We need 100,000 right wings a year for a toy pony, translucent and feathered, light enough to beat 1.6 times a second through 12 degrees each way. A wing is pushed by hand, without tools, onto a rocking tongue that is 8 mm wide, 2.6 mm thick and 7 mm long from the wing's lower edge, which is the datum. On each face the tongue has a barb 2.4 mm wide and 0.45 mm high, with its catching edge 2.6 mm up and its slope ending at 5 mm. The carriage behind begins 72 mm to the rear of the tongue. Children will knock the tip sideways; a push of 20 N is the aim, though the tongue itself yields at about 13 N.

A flat sheet would look dead and bend easily, so the blade is 1.5 mm thick and curved to a radius of 140 mm, with a slight twist. It is about 58 mm long and 45 mm high, which stays well clear of the carriage. Clear ABS, tinted pink, is tough enough for a snap fit and needs no paint. The mould parts along the middle of the curved blade.

The knock bends the narrow stem most. A broad rib runs up it as the wing's arm, 2 mm proud outside and 1 mm inside, and a second one branches to the rear. Nine raised feathers decorate the outer face.

The root is a socket 10.8 x 5.1 mm outside, with walls of about 1.2 mm. Its hole fits the tongue with 0.08 mm of play at its inner end and flares toward the mouth. A slide forms it. Windows 3 mm wide in both faces catch the barbs and let them be seen to have snapped.

The part in CadQuery (millimetres):

```python
"""Wing right."""

from math import acos, cos, pi, radians, sin, sqrt, tan
import cadquery as cq

DRAFT = 1
RIB_DRAFT = 0.6
TONGUE = (8, 2.6, 7)
SOCKET = (10.8, 5.1, 8.4)
BARB_W = 2.4
BARB_Z = (2.6, 5)
WING_T, WING_R, WING_SAG, WING_TWIST = 1.5, 140, 3.7, 5
WING = [(4.4, 1), (4.6, 6), (6.8, 11, 6), (0.4, 42, 6), (-14, 45.4, 8), (-32, 44.4), (-32.6, 43.2), (-55, 41.4, 0.9), (-41, 36, 8), (-30, 24.5, 30), (-17, 16, 20), (-8, 12.5, 4), (-4.6, 6), (-4.4, 1)]
WING_RIBS = [([(0, 1.6), (0.8, 9), (1.2, 17), (-0.8, 28), (-3.4, 37.8), (-9, 41.6)], 7.6, 2, 1),      # the arm and the stem's second rib: path, width, height on each face
             ([(-2.4, 2), (-3, 7.5), (-5.4, 12.6), (-11, 16.4), (-18, 19.8)], 4.4, 1.5, 1.3)]


def outline(corners, plane):
    """A closed wire through corners (u, v) or (u, v, radius); the first corner is sharp."""
    wire = plane.moveTo(*corners[0])
    for before, corner, after in zip(corners, corners[1:], corners[2:] + corners[:1]):
        p = cq.Vector(corner[0], corner[1])
        if len(corner) == 2:
            wire = wire.lineTo(p.x, p.y)
            continue
        r = corner[2]
        a = (cq.Vector(before[0], before[1]) - p).normalized()
        b = (cq.Vector(after[0], after[1]) - p).normalized()
        half = acos(a.dot(b)) / 2
        start, end = p + a * (r / tan(half)), p + b * (r / tan(half))
        middle = p + (a + b).normalized() * (r / sin(half) - r)
        wire = wire.lineTo(start.x, start.y).threePointArc((middle.x, middle.y), (end.x, end.y))
    return wire.close()


def wing_plane():
    """The frame of the cylinder that the wing is curved round: z along its axis, x away from the blade."""
    root, span, chord = cq.Vector(0, 0, 3), cq.Vector(-0.8, 0, 0.6), cq.Vector(0.6, 0, 0.8)
    axis = chord * cos(radians(WING_TWIST)) + cq.Vector(0, sin(radians(WING_TWIST)), 0)
    out = cq.Vector(0, cos(radians(WING_TWIST)), 0) - chord * sin(radians(WING_TWIST))
    centre = root + span * sqrt(2 * WING_R * WING_SAG) + out * (WING_R - WING_SAG)
    return cq.Plane(origin=centre, xDir=out, normal=axis)


def wing_curve(by=0.0):
    """The cylinder that the wing is curved round; by: outward from the blade's middle."""
    return cq.Workplane(wing_plane()).workplane(offset=-100).circle(WING_R + by).extrude(200)


def on_blade(p, face):
    """The point p carried along y onto a face of the blade (1: +y, -1: -y), and the direction from there to the cylinder's axis."""
    plane = wing_plane()
    local, r = plane.toLocalCoords(p), WING_R - face * WING_T / 2
    u = -sqrt(r ** 2 - local.y ** 2)
    hit = p + cq.Vector(0, (u - local.x) / cos(radians(WING_TWIST)), 0)
    return hit, (plane.xDir * -u - plane.yDir * local.y).normalized()


def cord(path, width, proud, face=1, curve=999):
    """A raised cord on a face of the blade, leaning so that it draws along y; its ends run out.
    path: points (x, z) laid on along y. curve: the surface's radius across it."""
    count, foot = 3 * len(path) + 2, 0.3
    guide = cq.Edge.makeSpline([cq.Vector(x, 0, z) for x, z in path])
    spots = [on_blade(guide.positionAt(k / (count - 1)), face) for k in range(count)]
    wires = []
    for k, (p, inward) in enumerate(spots):
        ahead = (spots[min(k + 1, count - 1)][0] - spots[max(k - 1, 0)][0]).normalized()
        size = max(sin(pi * k / (count - 1)), 0.02) ** 0.4
        normal, across = inward * face, inward.cross(ahead).normalized()
        flat = cq.Vector(across.x, 0, across.z).normalized()
        up, sag = (normal - flat * flat.dot(normal)).normalized(), normal * ((width * size) ** 2 / (8 * curve))
        top = [p + (across * (width / 2 * u) + up * ((proud + foot) * v)) * size - up * foot - sag * (u * u)
               for u, v in ((-1, 0), (-0.6, 0.7), (0, 1), (0.6, 0.7), (1, 0))]
        under = [top[-1], p - up * (foot * (1 + size)) - sag, top[0]]
        wires.append(cq.Wire.assembleEdges([cq.Edge.makeSpline(top, parameters=[0, 1, 2, 3, 4]),
                                            cq.Edge.makeSpline(under, parameters=[0, 1, 2])]))
    return cq.Workplane(obj=cq.Solid.makeLoft(wires))


def wing_socket(mouth=-1):
    """The room for the holder's tongue; it flares toward its mouth."""
    wide, thick, long = TONGUE
    depth = long + 0.1 - mouth
    flare = depth * tan(radians(RIB_DRAFT))
    return (
        cq.Workplane("XY", origin=(0, 0, mouth))
        .rect(wide + 0.08 + 2 * flare, thick + 0.08 + 2 * flare)
        .extrude(depth, taper=RIB_DRAFT)
    )


wide, thick, long = SOCKET

piece = (
    outline(WING, cq.Workplane("XZ", origin=(0, 12, 0)))
    .extrude(24)
    .intersect(wing_curve(WING_T / 2))
    .cut(wing_curve(-WING_T / 2))
)
for path, width, outer, inner in WING_RIBS:
    piece = piece.union(cord(path, width, outer))
    piece = piece.union(cord(path, width, inner, face=-1))
for path in ([(-11, 42.4), (-20, 43), (-31, 43)], [(-9, 38.6), (-28, 40.2), (-48, 41)], [(-7.6, 34.8), (-24, 37), (-42, 38.4)],
             [(-6.6, 31), (-21, 33.4), (-37.6, 35.4)], [(-5.8, 27.2), (-19, 29.8), (-34, 32)], [(-5.2, 23.4), (-17, 26), (-30.6, 28.4)],
             [(-4.6, 19.6), (-14, 22), (-26.6, 24.8)], [(-4.2, 15.8), (-12, 18.2), (-21.6, 21)], [(-4, 12.2), (-9, 14.6), (-15.6, 17.2)]):
    piece = piece.union(cord(path, 3, 0.8))                                                          # feathers

half = (
    cq.Workplane("XZ", origin=(0, 0, long / 2))
    .placeSketch(cq.Sketch().rect(wide, long).vertices().fillet(0.6))
    .extrude(thick / 2, taper=DRAFT)
)
piece = piece.union(half.mirror("XZ")).union(half)
piece = piece.cut(wing_socket())
piece = piece.cut(
    cq.Workplane("XY", origin=(0, 0, BARB_Z[0] - 0.05))
    .box(BARB_W + 0.6, 2 * thick, BARB_Z[1] - BARB_Z[0] + 0.35, centered=(True, True, False))
)

result = piece.mirror("XZ")
```
